Elastic cords hang a microphone cradle inside a ring, and at four places on the ring this part holds both the upper and the lower cord.

Datum: the ring's mid-plane and bore.
- Ring: bore 98 mm in diameter, 6.5 mm high, with one 3.2 mm radial hole at mid-height for a 3 mm fastener. The part must not twist round it.
- Stand lug: at one of the four places it grips the ring from outside. Its jaws are 12 mm high over the ring, and from 7 mm outside the bore's line it is 18 mm high, with corners rounded by 1 mm.
- Cords: 3.5 mm thick, endless loops. Their centres ride 13.75 mm above and below the mid-plane, just outside the bore's line.
- Each cord pulls with up to 6.9 N toward the ring's centre and 3.3 N away from the mid-plane.
- Cords are stretched on by hand and must not chafe or jump off when the cradle bounces.
- Indoor use, matt black.

The mount uses four, so 200,000 a year.

At 200,000 a year this is a stamping: 1 mm mild steel strip (DC01), blanked, formed into a bow at each end, tumbled so that no burr meets the cord, and painted.

The back stays flat. Across 9.5 mm its two edges touch the round bore while the middle stands 0.2 mm off, so it would have to lift to turn, and one fastener is enough.

Width matters most at the hole. The pull of 6.9 N at 13.75 mm, with a little from the 3.3 N, bends it with about 100 N mm. On the 6.3 mm left beside the hole that is 97 MPa. A strip 6 mm wide throughout would see 217 MPa, where mild steel may yield. So it tapers from 9.5 mm to 6 mm only toward the bows.

Each bow has an inner radius of 2 mm for the 3.5 mm cord and turns through 150°. A 4.5 mm tip points back toward the ring and leaves a mouth of about 7 mm above it. Its corners are rounded by 2.8 mm. At the stand lug the mouth narrows to 2.4 mm, so there the 3.5 mm cord must be pulled thin and squeezed in past the tip.

The part in FreeCAD (millimetres):

```python
"""Hook. Z = 0 is the ring's mid-plane. X points away from the ring's centre; X = 0 is the face toward that centre, 1.23 mm inside the bore."""

import math

import FreeCAD as App
import Part
from FreeCAD import Vector

STRIP = 1  # thickness
HOOK_H = 33
HOOK_W = 9.5
HOOK_R, HOOK_BEND, HOOK_TIP, HOOK_TIP_W, HOOK_TIP_R = 2, 150, 4.5, 6, 2.8
HOOK_STEM = HOOK_H / 2 - STRIP - HOOK_R
HOOK_HOLE = 3.2


def on_bend(radius, angle, straight=0):
    """A point of the bend seen on edge, angle degrees along it and then straight ahead."""
    a = math.radians(180 - angle)
    return Vector(
        STRIP + HOOK_R + radius * math.cos(a) + straight * math.sin(a),
        0,
        HOOK_STEM + radius * math.sin(a) - straight * math.cos(a),
    )


outer = HOOK_R + STRIP
p1 = Vector(0, 0, 0)
p2 = Vector(0, 0, HOOK_STEM)
p3 = on_bend(outer, HOOK_BEND)
p4 = on_bend(outer, HOOK_BEND, HOOK_TIP)
p5 = on_bend(HOOK_R, HOOK_BEND, HOOK_TIP)
p6 = on_bend(HOOK_R, HOOK_BEND)
p7 = Vector(STRIP, 0, HOOK_STEM)
p8 = Vector(STRIP, 0, 0)
profile = Part.Wire([
    Part.LineSegment(p1, p2).toShape(),
    Part.Arc(p2, on_bend(outer, HOOK_BEND / 2), p3).toShape(),
    Part.LineSegment(p3, p4).toShape(),
    Part.LineSegment(p4, p5).toShape(),
    Part.LineSegment(p5, p6).toShape(),
    Part.Arc(p6, on_bend(HOOK_R, HOOK_BEND / 2), p7).toShape(),
    Part.LineSegment(p7, p8).toShape(),
    Part.LineSegment(p8, p1).toShape(),
])
profile.translate(Vector(0, -HOOK_TIP_W / 2, 0))
tip = Part.Face(profile).extrude(Vector(0, HOOK_TIP_W, 0))
end = max(tip.Faces, key=lambda f: f.CenterOfMass.x)
corners = [e for e in end.Edges if e.Length < HOOK_TIP_W / 2]
tip = tip.makeFillet(HOOK_TIP_R, corners)

a = Vector(0, HOOK_TIP_W / 2, -HOOK_STEM)
b = Vector(0, HOOK_TIP_W / 2, HOOK_STEM)
c = Vector(0, -HOOK_TIP_W / 2, HOOK_STEM)
d = Vector(0, -HOOK_TIP_W / 2, -HOOK_STEM)
outline = Part.Wire([
    Part.Arc(a, Vector(0, HOOK_W / 2, 0), b).toShape(),
    Part.LineSegment(b, c).toShape(),
    Part.Arc(c, Vector(0, -HOOK_W / 2, 0), d).toShape(),
    Part.LineSegment(d, a).toShape(),
])
plate = Part.Face(outline).extrude(Vector(STRIP, 0, 0))

hole = Part.makeCylinder(HOOK_HOLE / 2, STRIP, Vector(0, 0, 0), Vector(1, 0, 0))

other_tip = tip.mirror(Vector(0, 0, 0), Vector(0, 0, 1))
result = plate.multiFuse([tip, other_tip]).cut(hole).removeSplitter()
Part.show(result)
```
